- The fixed part of a drone's outrunner motor: it holds stator and bearings and screws to the arm. Four a drone, 80,000 a year.
- Datum (mm): z 0 on the arm's flat seat, on the motor's axis.
- Arm: 2.4 thick plate with a 12.1 hole; four M2.5 x 5 screws from below on a 19 circle; two M2 screws at 10.2 from the axis, between them, reach 3 above the seat; a 5 mm lead bush at 10.5, square to those two.
- Stator: bore 12.04, outside 26, from z 5.2 to 16.2.
- Two flanged bearings, 4 x 9 x 4, flange 1 thick; their outermost faces at z −2.5 and 17.7.
- Rotor: 31.5 across, its lower edge at z 4.
- Loads: 10.3 N upward through the shaft, 0.25 N m peak from the stator.
- Rain and motor heat.

The air gap depends on bearings and stator sharing one axis, so I turn the base from 6061 bar and cut the stator's seat and the bearing bore in one chucking. Anodising protects it from rain.

A tube 12 mm outside carries the stator, which rests on a shoulder at z 5.2. Bored to 8.99 mm, the tube gives the bearings a light press fit and keeps a 1.5 mm wall.

The bearings enter from opposite ends, flanges outward, with their centres 16 mm apart. Upward thrust pushes the lower flange against the base, so the press fit does not carry it.

The stator is bonded on, with a gap of 0.02 mm a side for the retaining compound. At peak torque the bond sees 0.25 / 0.006 = 42 N over 415 mm², or 0.1 MPa.

The flange is 3.5 mm thick, which gives the M2.5 screws 2.6 mm of thread and leaves 0.5 mm under the rotor. A 1.5 mm spigot below centres the motor in the arm.

The model, in FreeCAD:

```python
"""Motor base."""

import math
import FreeCAD as App
import Part
from FreeCAD import Vector

MOTOR_D = 31.5
MOTOR_BASE_H = 3.5
MOTOR_PCD = 19
POD_SCREW_V = 10.2
MOTOR_LEAD_U = -10.5
STATOR_Z = 5.2
STATOR_BORE = 12
TUBE_TOP = 16.7
PILOT_H = 1.5
MOTOR_BEARING_D = 8.99
MOTOR_GROOVE = (0.25, 0.5)
BASE_GROOVES = (0.9, 2)


def motor_screws():
    return [(MOTOR_PCD / 2 * math.cos(math.radians(a)), MOTOR_PCD / 2 * math.sin(math.radians(a))) for a in (45, 135, 225, 315)]


def turned(*profile):
    """A piece revolved about Z from its profile of (radius, z)."""
    points = [Vector(r, 0, z) for r, z in profile]
    face = Part.Face(Part.makePolygon(points + points[:1]))
    return face.revolve(Vector(0, 0, 0), Vector(0, 0, 1), 360)


MOTOR_BASE_OUTSIDE = [(STATOR_BORE / 2 - 0.3, TUBE_TOP), (STATOR_BORE / 2, TUBE_TOP - 0.3), (STATOR_BORE / 2, STATOR_Z), (7, STATOR_Z), (7, MOTOR_BASE_H), (MOTOR_D / 2 - 0.5, MOTOR_BASE_H), (MOTOR_D / 2, MOTOR_BASE_H - 0.5), (MOTOR_D / 2, 0)]
MOTOR_BASE_PILOT = [(5.7, -PILOT_H), (6, 0.3 - PILOT_H), (6, 0)]


def motor_grooves(levels):
    depth, width = MOTOR_GROOVE
    return [tube(MOTOR_D + 1, MOTOR_D - 2 * depth, z, z + width) for z in levels]


def tube(outer, bore, z0, z1):
    return turned((bore / 2, z0), (outer / 2, z0), (outer / 2, z1), (bore / 2, z1))


def hole(x, y, radius):
    return Part.makeCylinder(radius, MOTOR_BASE_H, Vector(x, y, 0))


base = turned(*MOTOR_BASE_OUTSIDE, *MOTOR_BASE_PILOT[::-1], (MOTOR_BEARING_D / 2, -PILOT_H), (MOTOR_BEARING_D / 2, TUBE_TOP))
base = base.cut(motor_grooves(BASE_GROOVES))

holes = [hole(x, y, 1.25) for x, y in motor_screws()]
holes += [hole(0, y, 1) for y in (POD_SCREW_V, -POD_SCREW_V)]
holes.append(hole(MOTOR_LEAD_U, 0, 2.5))
base = base.cut(holes)

result = base
Part.show(result)
```
